- A double gear in a toy's greased gearbox. It slows the drive 3:1 and passes it 1:1 to the axle, at about 200 rpm.
- Datum: its own axis, on a fixed 2 mm steel pin, with z = 0 at its lower face. Bosses limit it at z = −0.2 and 6.3.
- Driver: 12 teeth, profile shift +0.35, 12.0 mm away, from z = −0.6 to 3.0.
- Driven gear: 26 teeth, no shift, 13.0 mm away, from z = 3.1 to 5.6. Below its teeth it has a hub 6.3 mm across, which this gear must clear. It rises by up to 0.8 mm as its clutch slips.
- All teeth: module 0.5, 20° pressure angle.
- Worst torque: 37 mN·m, when the axle's clutch slips.
- Yearly need: 100,000.

Both ratios and centre distances fix the teeth: 36 below with a shift of −0.35, and 26 above with none. At 37 mN·m the upper teeth carry 37 / 6.5 = 5.7 N, light work for acetal, which also runs well on a steel pin. Moulding makes both rows in one piece, so they can't slip on each other.

The lower row is 2.5 mm wide and 18.9 mm across its tips, which clears the neighbour's hub by 0.4 mm. The upper row is 3.6 mm wide, so the driven gear stays fully in mesh with some end play. When the clutch slips, the driven gear rises to z = 6.4, and 2.2 mm of its 2.5 mm stays in mesh, or 2.0 mm if this gear lies on its lower boss. That is still enough for 5.7 N. The total of 6.1 mm leaves 0.2 mm to each boss.

A solid 26-tooth row would be a thick lump that shrinks unevenly and pulls the teeth out of round. A ring groove 4.4 mm deep from below leaves about 1.2 mm round the bore, 1.6 mm under the teeth and 1.7 mm at the end. The bore is 2.1 mm, 0.1 mm over the pin.

The part in FreeCAD (millimetres):

```python
"""Third gear."""

import math
import FreeCAD as App
import Part
from FreeCAD import Vector

DRAFT = 0.7
MODULE = 0.5
BACKLASH = 0.04
SHIFT = 0.35
FACE = 2.5
PINION_FACE = 3.6
ADDENDUM, DEDENDUM = {SHIFT: 0.9, 0: 1.1, -SHIFT: 1.2}, 1.4  # in modules; the long teeth keep a contact ratio over 1.25 when the play opens a mesh
GEARS = {"first": (33, 10), "second": (35, 12), "third": (36, 26), "take-off": (36, 12)}
PIN_D = 2


def step(start, length, angle):
    return Vector(start[0] + length * math.cos(math.radians(angle)), start[1] + length * math.sin(math.radians(angle)), 0)


SLOPE = math.tan(math.radians(DRAFT))


def post(d, root, tip, lead=0.0, flare=0.0, draft=True):
    """A round post or hole along z, d across at its tip and drafted from its root. lead chamfers the tip, flare the root."""
    way, r = math.copysign(1, tip - root), d / 2
    wide = r + SLOPE * abs(tip - root) * draft
    start = [(wide + flare, root), (wide, root + way * flare)] if flare else [(wide, root)]
    end = [(r, tip - way * lead), (r - lead, tip)] if lead else [(r, tip)]
    return turned([(0, root), *start, *end, (0, tip)])


def polygon(points):
    return Part.Face(Part.makePolygon(points + points[:1]))


def turned(profile):
    """The solid that a profile of (radius, z) sweeps round z."""
    return polygon([Vector(r, 0, z) for r, z in profile]).revolve(Vector(0, 0, 0), Vector(0, 0, 1), 360)


def teeth(count, shift=0.0):
    """Involute teeth of 20 degrees, with one tooth on +x."""
    angle, pitch = math.radians(20), MODULE * count / 2
    base, root, tip = pitch * math.cos(angle), pitch - MODULE * (DEDENDUM - shift), pitch + MODULE * (ADDENDUM[shift] + shift)
    involute = lambda a: math.tan(a) - a
    half = lambda r: math.degrees((math.pi / 2 + 2 * shift * math.tan(angle) - BACKLASH / MODULE) / count + involute(angle) - involute(math.acos(min(base / r, 1))))
    edges = []
    for k in range(count):
        spot = lambda r, hand, n=k: step((0, 0), r, 360 * n / count + hand * half(r))
        edges += [Part.Arc(spot(root, -1), spot((root + tip) / 2, -1), spot(tip, -1)).toShape(),
                  Part.LineSegment(spot(tip, -1), spot(tip, 1)).toShape(),
                  Part.Arc(spot(tip, 1), spot((root + tip) / 2, 1), spot(root, 1)).toShape(),
                  Part.LineSegment(spot(root, 1), spot(root, -1, k + 1)).toShape()]
    return Part.Face(Part.Wire(edges))


name = "third"

wheel, pinion = GEARS[name]
gear = teeth(wheel, -SHIFT).extrude(Vector(0, 0, FACE))
gear = gear.fuse(teeth(pinion, SHIFT * (pinion < 17)).translated(Vector(0, 0, FACE)).extrude(Vector(0, 0, PINION_FACE))).removeSplitter()
gear = gear.cut(post(PIN_D + 0.1, 0, FACE + PINION_FACE, flare=0.2, draft=False))
if pinion > 17:
    gear = gear.cut(turned([(2.3, 0), (4.2, 0), (4.1, 4.4), (2.4, 4.4)]))

result = gear
Part.show(result)
```
